We need the lower tie between the end plates of a hand-pushed measuring slide. Take x from the near plate's inner face, y from the rail-side frame screws toward the rail, and z from those screws' height.

The plates' inner faces stand at x 0 and 455. Each has two M3 clearance holes, at y 0 and -51, z 0. At the near end the screws need a thread in this part. At the far end they pass through it into a 10 mm thick spacer that sits underneath, with its end faces at x 453.8. Two M6 bolts come up through that spacer at x 422, y -6 and -25.

The carriage's boss passes at y 20 and beyond, and its shoe passes above z 12.5 and can sag by 2 mm. Two earth leads need M3 threads at (11, 4) and (190, -25).

A knock puts 4.6 N m on the spacer, to be passed to the far plate. Damp, outdoors; five a year.

A flat sheet would tie the plates but flap between them. I fold a 78 mm wide pan from 1.2 mm DC01 with a 9 mm skirt along each side. The skirts raise its bending stiffness more than thirtyfold, from 11 to about 420 mm⁴. Laser and press brake suit five pieces, and zinc covers the steel.

The top lies at z 7.5, which leaves 5 mm under the shoe and 3 mm when it sags. The rail-side skirt stays 2 mm clear of the boss.

Two tabs, 12 mm wide, are folded down at each end and lie flat on the plates. The near tabs have 4.2 mm holes for pressed-in M3 nuts, as 1.2 mm is too thin for a thread. The far tabs have plain 3.4 mm holes and are clamped between plate and spacer, so the knock goes straight on into the plate. The earth points get the same pressed-in nuts.

CAD program (CadQuery, mm):

```python
"""Floor pan. The brief's datum, the rail-side frame screws, lies at y -13, z 24.5 here; x is the same."""

import cadquery as cq

CLEAR = {3: 3.4, 4: 4.5, 5: 5.5, 6: 6.6}
CLINCH_HOLE = 4.2  # for an M3 self-clinching nut
SPAN = 455  # between the end plates
SHEET_T, SHEET_R = 1.2, 1.2
PAN_Z = 32  # top
PAN_RAIL, PAN_FIELD, PAN_SKIRT, PAN_END = 5, -73, 9, 3
PAN_SCREW_Y, PAN_SCREW_Z = (-13, -64), 24.5
PAN_HOLE_AT, PAN_HOLE_D = (88, -2), 3
PAN_TAB_W, PAN_TAB_H = 12, 12.5
EARTH_AT = ((11, -9), (190, -38))
STRIP_X = 422
STRIP_BOLT_Y = (-19, -38)  # the M6 bolts through the spacer


def channel(plane, origin, start, end, depth, width):
    """Sheet bent down at right angles at both ends, seen along its bend lines."""
    bend = SHEET_R + SHEET_T
    root, foot, under = PAN_Z - bend, PAN_Z - depth, PAN_Z - SHEET_T
    return (
        cq.Workplane(plane, origin=origin)
        .moveTo(start, foot)
        .lineTo(start, root)
        .tangentArcPoint((start + bend, PAN_Z), relative=False)
        .lineTo(end - bend, PAN_Z)
        .tangentArcPoint((end, root), relative=False)
        .lineTo(end, foot)
        .lineTo(end - SHEET_T, foot)
        .lineTo(end - SHEET_T, root)
        .tangentArcPoint((end - bend, under), relative=False)
        .lineTo(start + bend, under)
        .tangentArcPoint((start + SHEET_T, root), relative=False)
        .lineTo(start + SHEET_T, foot)
        .close()
        .extrude(width / 2, both=True)
    )


length = SPAN - 2 * PAN_END
pan = channel("YZ", (SPAN / 2, 0, 0), PAN_FIELD, PAN_RAIL, PAN_SKIRT, length)  # skirts
for y in PAN_SCREW_Y:  # tabs for the end plates
    pan = pan.union(channel("XZ", (0, y, 0), 0, SPAN, PAN_TAB_H, PAN_TAB_W))

pan = (
    pan.copyWorkplane(cq.Workplane("XY", origin=(0, 0, PAN_Z)))
    .pushPoints([(STRIP_X, y) for y in STRIP_BOLT_Y])
    .hole(CLEAR[6], SHEET_T)
    .pushPoints(EARTH_AT)
    .hole(CLINCH_HOLE, SHEET_T)
    .pushPoints([PAN_HOLE_AT])
    .hole(PAN_HOLE_D, SHEET_T)
)
for x, d in ((SHEET_T, CLINCH_HOLE), (SPAN, CLEAR[3])):  # the far screws go on into the spacer underneath
    pan = (
        pan.copyWorkplane(cq.Workplane("YZ", origin=(x, 0, 0)))
        .pushPoints([(y, PAN_SCREW_Z) for y in PAN_SCREW_Y])
        .hole(d, SHEET_T)
    )

result = pan
```
